- Needed: 400,000 a year, two for each linear ball bushing.
- The part stops a plastic ball cage from sliding out of a hardened steel sleeve.
- It goes in through a 14.9 mm mouth and must hold in a groove 15.4 mm in diameter and 0.5 mm wide.
- The cage bears on it with six lobes that reach 14.7 mm across. A round nose of 12.8 mm diameter passes through its middle.
- A seal sits outside it, with its back 0.6 mm from the groove's inner wall. The seal needs 0.2 mm of free room to move inward while it is being fitted.
- Load: about 2 N along the axis, in grease, at -10 to +70 °C.
- It should come out again with a pick.

The part must pass a mouth smaller than its groove and then stay put, so it is a split ring that springs outward. It is blanked from hard spring steel strip, tumbled and oiled.

- Thickness is 0.4 mm. That leaves 0.1 mm of play in the groove and the 0.2 mm behind the seal.
- Free diameter is 15.45 mm, slightly over the groove, so the ring presses outward.
- The 13.8 mm bore overlaps the cage's lobes by 0.45 mm a side. Closed to 14.9 mm, the ring still clears the 12.8 mm nose.
- Closing takes π × 0.55 = 1.7 mm from the gap, which is about 3.2 mm at its narrowest.
- Pinched at its tips, the 0.825 mm wide section sees E·h·δ/(3πr²), about 580 MPa, which hard spring strip takes without setting.
- The tips slant at 40° so that a pick gets behind them, and have 0.25 mm corner radii.

The part in CadQuery (millimetres):

```python
"""End ring."""

from math import radians, tan
import cadquery as cq

SEAT_D = 15.4
RING_D = SEAT_D + 0.05  # free size: it presses outward in its groove
RING_BORE, RING_T = 13.8, 0.4
RING_GAP, RING_TIP_R = 3, 0.25
RING_TIP_ANGLE = 40  # slanted tips, for a pick to get behind

slant = tan(radians(RING_TIP_ANGLE))
gap = (
    cq.Workplane("XY", origin=(RING_BORE / 2 - RING_GAP / 2 / slant, 0, 0))
    .polyline([(0, 0), (RING_D, -RING_D * slant), (RING_D, RING_D * slant)])
    .close()
    .extrude(RING_T)
)

ring = (
    cq.Workplane("XY")
    .circle(RING_D / 2)
    .circle(RING_BORE / 2)
    .extrude(RING_T)
    .cut(gap)
    .edges("|Z")
    .fillet(RING_TIP_R)
)

result = ring
```
